- Upright rear member of a tubular guard along the edge of a mower's side wall. It takes knocks from trees and trailer sides, and can be unbolted with the guard.
- Datum: the lower of two M8 bolts.
- Its front face lies on a vertical 4 mm steel flange, with the second bolt 106 mm above the first. Both bolts run fore and aft.
- At the top it meets a sloping tube, 30 × 30 mm, which leans forward 48° from vertical. The two axes cross 154 mm above the datum.
- The flange ends 18 mm below the datum and should be covered.
- Load: a 1 kN knock anywhere. The bolts are fully tightened.
- Outdoors, often scraped.
- 600 a year.

It continues the sloping tube, so it is the same 30 × 30 mm section, with a 2 mm wall, in S235. The top is mitred at 24°, half the 48° turn, so both tubes show the same cut outline to the weld. The foot is square, 39 mm below the lower bolt, which covers the flange's end.

A tightened M8 bolt would pull the thin walls together. The two cross holes are therefore 12.2 mm, to take 12 mm sleeves that are welded in and carry the clamping force from face to face. A fully tightened M8 bolt of class 8.8 pulls with about 17 kN, and a sleeve with a 9 mm bore has 49 mm² to bear it. That is 340 MPa. Sleeves in the post's own S235 yield at 235 MPa, so they would shorten and the bolts would lose their grip. The sleeves' designer is therefore asked for precision tube 12 × 1.5 mm in E355+SR, 30 mm long, which yields at 450 MPa. Weld heat can soften its ends to about 355 MPa, the yield of the same steel normalised, which still holds, though barely. The model has only the holes; the sleeves are a piece of their own.

The holes are also the weakest section. A 1 kN knock at the foot bends the post with 39 N m at the lower hole, where about 1230 mm³ remain: 32 MPa.

The post is sawn and drilled, 193 mm long on its axis. It is symmetrical left to right, so one piece serves both sides of the machine.

The model, in OpenSCAD:

```openscad
// Rear post, lying along x from the middle of its foot. The lower bolt, the brief's datum, is at x = 39; z points forward.

$fn = 96;

TUBE = 30;
TUBE_WALL = 2;
TUBE_R = 3;
CRUSH_HOLE = 12.2;  // for welded-in sleeves of 12 x 1.5 tube, E355+SR
FRAME_LINE = [[612, 298], [612, 498], [476, 620]];  // outer edge, from the foot of the post to the end of the next tube
REAR_BOLTS = [337, 443];

function heading(a, b) = atan2(b[1] - a[1], b[0] - a[0]);

// Half the turn at the top of the post, and the length of its middle line
last = (heading(FRAME_LINE[1], FRAME_LINE[2]) - heading(FRAME_LINE[0], FRAME_LINE[1])) / 2;
length = norm(FRAME_LINE[1] - FRAME_LINE[0]) - TUBE / 2 * tan(last);

module rounded_rectangle(w, h, r) {
    offset(r = r) square([w - 2 * r, h - 2 * r], center = true);
}

module box_section(w, h) {
    difference() {
        rounded_rectangle(w, h, TUBE_R);
        rounded_rectangle(w - 2 * TUBE_WALL, h - 2 * TUBE_WALL, TUBE_R - TUBE_WALL);
    }
}

// Along x; square at the foot, and the run turns toward +z at the far end.
module mitred_tube(length, last, w, h, holes = []) {
    difference() {
        intersection() {
            translate([-h, 0, 0])
                rotate([90, 0, 90])
                    linear_extrude(length + 2 * h) box_section(w, h);
            rotate([90, 0, 0])
                linear_extrude(2 * w, center = true)
                    polygon([
                        [0, -h],
                        [length + h * tan(last), -h],
                        [length - h * tan(last), h],
                        [0, h]
                    ]);
        }
        for (far = holes)
            translate([far, 0, 0])
                cylinder(d = CRUSH_HOLE, h = 2 * w, center = true);
    }
}

mitred_tube(length, last, TUBE, TUBE, [for (z = REAR_BOLTS) z - FRAME_LINE[0][1]]);
```
